Between a suspension spring and the thrust bearing above it there has to be a seat that centres both. Datum: the flat underside of the cap, against which the bearing runs.
- Bearing: 28 mm outside, 9 mm high; its lower washer has a 16 mm bore.
- Spring: 20 mm outside, 10.4 inside; its top end lies 12 mm below the datum. Force 440 to 900 N.
- The spring stands in a column bored to 21 mm, whose end rises to 15.5 mm below the datum.
- Two things stand out below the datum: a 15 mm pilot, 7 mm long, which centres the bearing's upper washer, and the end of an M4 screw, 0.5 mm long, 16 mm from the centre.
- The seat turns slowly with the spring, up to 90° each way, and must not rub on the cap.
- Dry indoor air; 600 pieces a year.

The heights leave little choice: 12 mm from cap to spring, less 9 for the bearing, is a 3 mm floor. The bearing sits in a 28.5 mm pocket, 8 mm deep, so the rim ends 1 mm short of the cap and can't rub. It passes under the screw's end with 0.5 mm to spare, and the pilot ends 2 mm above the floor. The 28.5 lets the washer drop in by hand and still keeps it near the centre.

Below the floor a 9.6 mm pin, 8 mm long, enters the spring with 0.4 mm of room a side. It dips into the column's bore as the column rises, and the floor's underside stays 3.5 mm above the column's end.

I turn it from C360 brass bar in two chuckings. Brass cuts fast and needs no coating in dry air. The outside is 42 mm.

The model, in FreeCAD:

```python
"""Spring seat. Holds the thrust bearing, and guides the top of the spring.
z is up, and the datum, the cap's underside, lies at z = 248."""

import FreeCAD as App
import Part
from FreeCAD import Vector

LEAD = 0.5
CHAMFER = 1
SEAT_D, SEAT_Z, SEAT_PIN = 42, (236, 247), (9.6, 8)
THRUST = (15, 28, 9, 16, 4.762, 12)  # 51102: bore, outside, height, housing washer's bore, ball, balls
CAP_T = 4
CAP_TOP = 252
CAP_UNDER = CAP_TOP - CAP_T


def half_section(points):
    """A face of (radius, z) points to revolve."""
    corners = [Vector(r, 0, z) for r, z in points]
    return Part.Face(Part.makePolygon(corners + corners[:1]))


THRUST_Z = CAP_UNDER - THRUST[2]
THRUST_POCKET = THRUST[1] + 0.5

(low, high), pin, tip, seat = SEAT_Z, SEAT_PIN[0] / 2, SEAT_Z[0] - SEAT_PIN[1], SEAT_D / 2
section = half_section([
    (0, tip),
    (pin - CHAMFER, tip),
    (pin, tip + CHAMFER),
    (pin, low),
    (seat - LEAD, low),
    (seat, low + LEAD),
    (seat, high),
    (THRUST_POCKET / 2 + LEAD, high),
    (THRUST_POCKET / 2, high - LEAD),
    (THRUST_POCKET / 2, THRUST_Z),
    (0, THRUST_Z),
])

result = section.revolve(Vector(0, 0, 0), Vector(0, 0, 1), 360)
Part.show(result)
```
